Stretched rubber cords throw a drone's parachute out of its canister. At the rim, each cord turns from the outside to the inside over a small roller, which is to be designed.

- Two strands run side by side, 4.5 mm apart between centres, and each is 3 mm thick when stretched.
- Inner and outer runs are 8 mm apart, centre to centre.
- The roller turns on a fixed 2 mm steel pin, in a fork 10.2 mm wide.
- A tube's edge lies 4.1 mm below the pin's axis and must not be touched.
- The strands press on it with 95 N in all. It may stand still for months, then must turn at once, without grease.
- Rain and dust reach it.
- 400 a year.

Starting dry after months of standing calls for a material that slides on steel and doesn't corrode. Acetal does both, and it turns cleanly from rod: groove, bore and parting in one job.

The cord runs fix the groove. Centres 8 mm apart, less one cord thickness, give a 5 mm groove diameter. The two strands take up 7.5 mm, so the groove is 8 mm wide.

Flanges of 7.4 mm diameter and 0.8 mm thickness keep the strands on. They pass the tube's edge with 0.4 mm to spare. The whole roller is 9.6 mm long and has 0.3 mm on each side in the fork.

A 2.1 mm bore runs freely on the pin. Over the full length, 95 N / (2 x 9.6) gives 5 MPa, which is modest for acetal on steel at rest. The movement is rare but fast: the parachute leaves at 8 m/s or more, and the bore then rubs at roughly 8 x 2.1 / 8 = 2.1 m/s. Acetal couldn't run dry like that for long, but a throw is over after 170 mm. The bore slides 170 x 2.1 / 8 = 45 mm at most, and with a friction coefficient of 0.2 that makes 0.2 x 95 N x 0.045 m = 0.9 J of heat, too little to soften it.

The part in CadQuery (millimetres):

```python
"""Cord roller."""

import cadquery as cq

ROLLER = (5, 9.6)
ROLLER_FLANGE = (7.4, 0.8)
ROLLER_PIN = (2, 16)
ROLLER_PLAY = 0.1


def make_cord_roller():
    (d, long), (flange, rim) = ROLLER, ROLLER_FLANGE
    return (
        cq.Workplane("XY")
        .circle(flange / 2)
        .extrude(rim)
        .faces(">Z")
        .workplane()
        .circle(d / 2)
        .extrude(long - 2 * rim)
        .faces(">Z")
        .workplane()
        .circle(flange / 2)
        .extrude(rim)
        .faces(">Z")
        .workplane()
        .hole(ROLLER_PIN[0] + ROLLER_PLAY)
    )


result = make_cord_roller()
```
